A robot takes paper cups from a dispenser on the kiosk's worktop. Design the dispenser shell's front wall, including the underside of its head, which holds the cup dropper.

Datum: the worktop under the dropper's axis; x points to the robot.

- Side walls: inner faces at y −148.5 and 178.5; this piece is welded between them.
- Dropper: it sits on the head, underside 227 up, and releases 90 mm cups downward. M4 screws at y ±58.
- Top plate: it lies 352 up and ends at x 110. Its 3.5 mm screws are at x 94, y −125 and 155.
- Worktop: 4.8 mm screws from below at x −67, y −70 and 100.

The robot's fork reaches 33 beyond the axis, 92 above the worktop. The cup in it is 60 wide at its foot, 27 up, and 90 wide at its rim, 135 up. Keep 10 clear of both. The head carries about 10 N of dropper and cups. Splashes are wiped off daily. 200 a year.

One strip of 1.5 mm DC01, 327 mm wide, makes foot, wall, head underside, front and top edge with four folds. Laser cutting and folding need no tool of their own, and the side walls stiffen the strip once welded.

The wall leans back as it rises, from x −45 at the worktop to −97 under the head. An upright wall at −45 would touch the cup's rim. Leaning, it keeps 20 mm or more from cup and fork at every height.

The foot flange, 34 mm deep, turns inward under the shell, where its screws are out of sight. The top flange, 26 mm, turns inward too and carries the plate. Both have pilots for tapping screws, 3.8 and 2.8 mm, so no nuts are needed inside.

The dropper's opening is 100 mm, which leaves 5 mm round the cup's rim. Powder coat takes the daily wiping.

The model, in CadQuery:

```python
"""Station face. z = 0 is the worktop, and the dropper's axis stands at x -605, y -150."""

import cadquery as cq

SKIN = 2
TUBE = 40
WAIST_Z = 1026
PILOT = 3.8
SMALL_PILOT = 2.8
DECK_UNDER = WAIST_Z + TUBE
DECK_Z = DECK_UNDER + SKIN
STATION_X, STATION_Y = (-797, -495), (-300, 30)
STATION_HEAD, STATION_TOP, STATION_T, STATION_PLATE = 1295, 1430, 1.5, 10
STATION_TOE, STATION_THROAT = -650, -702
STATION_SCREWS_Y = (-275, 5)
TURRET_AT = (-680, -150)
TURRET_R = 75
DROPPER_AT = (TURRET_AT[0] + TURRET_R, TURRET_AT[1])
DROPPER_SCREWS = [(0, y) for y in (-58, 58)]
CUP_MOUTH = 90


def folded(points, thickness, radius):
    """Section of a folded sheet whose metal lies left of the line through points; radius is the inside one."""
    line = [cq.Vector(*p) for p in points]
    lefts = [cq.Vector(0, 0, 1).cross(b - a).normalized() for a, b in zip(line, line[1:])]
    other = [p + (a + b) * (thickness / (1 + a.dot(b))) for p, a, b in zip(line, lefts[:1] + lefts, lefts + lefts[-1:])]
    outline = [(p.x, p.y) for p in [*line, *other[::-1], line[0]]]
    sketch = cq.Sketch().polygon(outline)
    for k in range(1, len(line) - 1):
        inner, outer = (other[k], line[k]) if lefts[k - 1].cross(lefts[k]).z > 0 else (line[k], other[k])
        sketch = sketch.vertices(cq.NearestToPointSelector(inner.toTuple())).fillet(radius).reset()
        sketch = sketch.vertices(cq.NearestToPointSelector(outer.toTuple())).fillet(radius + thickness).reset()
    return sketch


def holes(d, depth, points, z, about=(0, 0)):
    """Cutters that go down from z."""
    return (
        cq.Workplane("XY", origin=(about[0], about[1], z))
        .pushPoints(points)
        .circle(d / 2)
        .extrude(-depth)
    )


HEAD_UNDER = STATION_HEAD - DECK_Z
SHELL_TOP = STATION_TOP - STATION_PLATE - DECK_Z
STATION_MID, STATION_INSIDE = sum(STATION_Y) / 2, STATION_Y[1] - STATION_Y[0] - 2 * STATION_T
STATION_FACE = [(STATION_TOE, 0), (STATION_THROAT, HEAD_UNDER), (STATION_X[1], HEAD_UNDER), (STATION_X[1], SHELL_TOP)]
STATION_FOOT_SCREWS = [(STATION_TOE - 22, y) for y in (-220, -50)]
STATION_TOP_SCREWS = [(STATION_X[1] - 16, y) for y in STATION_SCREWS_Y]

line = [(STATION_TOE - 34, 0), *STATION_FACE, (STATION_X[1] - 26, SHELL_TOP)]
face = (
    cq.Workplane("XZ", origin=(0, STATION_MID, 0))
    .placeSketch(folded(line, STATION_T, STATION_T))
    .extrude(STATION_INSIDE / 2, both=True)
    .cut(holes(CUP_MOUTH + 10, STATION_T, [(0, 0)], HEAD_UNDER + STATION_T, DROPPER_AT))
    .cut(holes(4.5, STATION_T, DROPPER_SCREWS, HEAD_UNDER + STATION_T, DROPPER_AT))
    .cut(holes(PILOT, STATION_T, STATION_FOOT_SCREWS, STATION_T))
    .cut(holes(SMALL_PILOT, STATION_T, STATION_TOP_SCREWS, SHELL_TOP))
)

result = face
```
